A thin, flexible solar laminate needs a stiff back so that it can be lifted off a drone as one unit. Datum: the panel's centre.
- The panel is 280 mm along x and 268 mm along y, 1.2 mm thick, with corners clipped 28 mm. It must not be drilled.
- The carrier beneath has clear holes for M3 screws at x = ±98, y = ±108. The screws go in from below, and nobody can reach a nut from above.
- Propellers pass under the panel's corners. They sweep circles of 146 mm radius about points 303 mm from the centre, every 60° from x. Nothing but the panel may overlap them.
- The leads leave the panel's underside near (20, 30). The cells run cooler with air behind them.
- The panel is used in full sun. 200 a year.

Since the panel can't be drilled, it is bonded with strips of 2 mm foam tape, 10 mm wide. The frame's bars are 12 mm wide to carry them: a rim of 256 x 228 mm and one bar down the middle, which supports the laminate between its edges.

The screws need threads that hold themselves. Four 4.2 mm holes in the rim take broaching nuts pressed in from above. Their heads are 1.5 mm high and so stay hidden in the tape's thickness.

The corners are rounded at 20 mm, which keeps the frame about 8 mm outside the propellers' circles. Only the thin panel overhangs them. Two windows of 110 x 204 mm let air to the cells' backs and pass the leads.

At 2 mm phenolic laminate the frame weighs under 40 g. On the drone, the carrier beneath gives the stiffness. Once the panel is lifted off, the frame is its only back. Panel, tape and frame weigh about 2.1 N, and the middle bar carries about half of that over 228 mm: at 12 x 2 mm and 7 GPa it sags about 3 mm when held at both ends. That will do if the unit is lifted with two hands, by the sides at y = ±114, so more thickness would only add mass high up.

The model, in build123d:

```python
"""Panel frame. Bonded under the panel, and screwed to the carrier from below. z = 0 is its underside, 4 mm below the panel's."""

from build123d import *

PLATE_T = 2
CARRIER_BAND = 12
CARRIER_TIPS = (196, 216)
PANEL_FRAME = (256, CARRIER_TIPS[1] + CARRIER_BAND)
PANEL_FRAME_R = 20
BROACH_HOLE = 4.2


def grid(size):
    return [(sx * size[0] / 2, sy * size[1] / 2) for sx in (-1, 1) for sy in (-1, 1)]


window = ((PANEL_FRAME[0] - 3 * CARRIER_BAND) / 2, PANEL_FRAME[1] - 2 * CARRIER_BAND)
with BuildPart() as frame:
    with BuildSketch():
        RectangleRounded(*PANEL_FRAME, PANEL_FRAME_R)
        with GridLocations(window[0] + CARRIER_BAND, 0, 2, 1):
            RectangleRounded(*window, PANEL_FRAME_R - CARRIER_BAND, mode=Mode.SUBTRACT)
    extrude(amount=PLATE_T)
    with Locations(*grid(CARRIER_TIPS)):
        Hole(BROACH_HOLE / 2)

result = frame.part
```
